- Holds a light steel frame for low-voltage wires out from the side of a cabinet. Two work on each side, 328 mm apart.
- Inner end: a vertical steel strap on the cabinet, 45 mm high.
- Outer end: a frame bar of 32 × 32 mm angle, running along the cabinet. Its lower leg points inward, and that leg's edge is 153 mm from the strap. Bar and strap share the same mid-height.
- Load: a fitter who holds on to the frame's front corner pulls down 300 N. By leverage, the front piece gets 300 × 634 / 328 = 580 N at its outer end.
- Open to weather, −45 to +40 °C.
- Yearly need: 1,200.

Bending governs: 580 N × 153 mm = 89 N·m at the strap. A flat bar on edge would take that but is limp sideways, so I use angle. At 32 × 32 × 3 mm its section modulus is about 780 mm³, which gives 114 MPa in S235. Angles also twist under such a load, and the remaining margin covers that.

With the frame bar's own section, its lower leg lies level with the bar's and is welded to that leg's edge. On the 45 mm strap it leaves 6.5 mm above and below for a weld.

Both faces it meets are parallel, so the piece is a square saw cut 153 mm long, with no holes or mitres. It fits left and right alike. Paint follows welding.

The part in FreeCAD (millimetres):

```python
"""Line stub."""

import FreeCAD as App
import Part
from FreeCAD import Vector

WEB = 5
HALF = 410
LINE_HALF = 600
LINE_BAR = 32
LINE_T = 3


def angle_bar(w, h, t, length):
    """Along z, its heel on the axis."""
    points = [(0, 0), (w, 0), (w, t), (t, t), (t, h), (0, h), (0, 0)]
    outline = Part.makePolygon([Vector(x, y, 0) for x, y in points])
    return Part.Face(outline).extrude(Vector(0, 0, length))


length = LINE_HALF - LINE_BAR - HALF - WEB

result = angle_bar(LINE_BAR, LINE_BAR, LINE_T, length)
Part.show(result)
```
